Make 300 a year of the gear that drives a servo press's countershaft with about 15 N m at 1,031 rpm, two shifts a day in grease, turned at 37:96 by a 37-tooth idler of module 1, 20° and no shift, 66.5 mm away. Forward from the shaft's shoulder, the ground seat is 20.02 mm across and 18 long, with a 6×6×14 key at its middle and no nut or ring at its end, and the idler's teeth lie at 3 to 19. The case gives a room of 53 mm radius, whose floor stands 2 ahead of the shoulder but is open for at least 24 mm round the shaft, and whose front wall is at 20.

Ratio and centre distance fix 96 teeth of module 1. The tips measure 98 mm and clear the room by 4.

The case's floor stands ahead of the shaft's shoulder, so a plain disc pushed against that shoulder would strike it. A hub 32 across and 4 long passes through the floor's opening and carries the rim 2 mm clear. The rim is 14 wide, 1 inside the idler's teeth at each side, and ends 2 short of the front wall.

Hub and rim together fill the 18 mm seat, which gives the key its full length: 1.5 kN / (8 × 2.2) = 85 N/mm² on its flank. The 20 mm bore is 0.02 under the seat. The wheel goes on warm, and that grip also keeps it from creeping along the shaft.

I hob it from 16MnCr5 and case harden it against wear. Bore and hub faces are ground afterwards, to take out the distortion from hardening where the wheel locates. A 2 mm radius joins hub and rim.

The model, in CadQuery:

```python
"""Gear wheel."""

import math
import cadquery as cq

EDGE = 0.5
ROOT_R = 2
KEYWAY_R = 0.5
WHEEL = (1, 96, 0, 14)  # module, teeth, shift, width
BACKLASH, PRESSURE_ANGLE = 0.06, 20
WHEEL_KEY = (6, 6, 14, 3.5, 2.8)  # DIN 6885: width, height, length, depth in shaft, in hub
HUB_D = 32
HUB_L = 4
SHAFT_D = 20


def toothed(gear, z):
    """An involute spur gear with a tooth on +X and its rear face at z."""
    module, teeth, shift, width = gear
    alpha, pitch_r = math.radians(PRESSURE_ANGLE), module * teeth / 2
    base_r, root_r = pitch_r * math.cos(alpha), pitch_r + module * (shift - 1.25)
    tip_r = module * (teeth + 2 + 2 * shift) / 2
    thickness = module * (math.pi / 2 + 2 * shift * math.tan(alpha)) - BACKLASH

    def half_angle(r):
        a = math.acos(min(base_r / r, 1))
        return thickness / (2 * pitch_r) + math.tan(alpha) - alpha - math.tan(a) + a

    foot_r = root_r + 0.3 * module
    flank = [(root_r, half_angle(foot_r) + 0.2 * module / root_r)]
    flank += [(r, half_angle(r)) for r in (foot_r + (tip_r - foot_r) * k / 5 for k in range(6))]
    step = 2 * math.pi / teeth

    outline = cq.Workplane("XY", origin=(0, 0, z))
    for k in range(teeth):

        def at(r, a):
            return (r * math.cos(k * step + a), r * math.sin(k * step + a))

        rising = [at(r, -a) for r, a in flank]
        falling = [at(r, a) for r, a in reversed(flank)]
        outline = (
            outline.spline(rising)
            .threePointArc(at(tip_r, 0), falling[0])
            .spline(falling)
            .threePointArc(at(root_r, step / 2), at(root_r, step - flank[0][1]))
        )
    return outline.close().extrude(width)


length = HUB_L + WHEEL[3]
reach = SHAFT_D / 2 + WHEEL_KEY[4]

hub = cq.Workplane("XY").circle(HUB_D / 2).extrude(HUB_L)
wheel = toothed(WHEEL, HUB_L).union(hub)

# Blends the hub into the rear face of the gear
wheel = wheel.edges(cq.selectors.RadiusNthSelector(0)).edges(">Z").fillet(ROOT_R)

# Bore with a lead-in at both ends
bore = (
    cq.Workplane("XZ")
    .polyline([
        (0, 0),
        (SHAFT_D / 2 + EDGE, 0),
        (SHAFT_D / 2, EDGE),
        (SHAFT_D / 2, length - EDGE),
        (SHAFT_D / 2 + EDGE, length),
        (0, length),
    ])
    .close()
    .revolve(360, (0, 0), (0, 1))
)

keyway = (
    cq.Workplane("XY")
    .center(0, reach / 2)
    .rect(WHEEL_KEY[0], reach)
    .extrude(length)
    .edges("|Z")
    .fillet(KEYWAY_R)
)

result = wheel.cut(bore).cut(keyway)
```
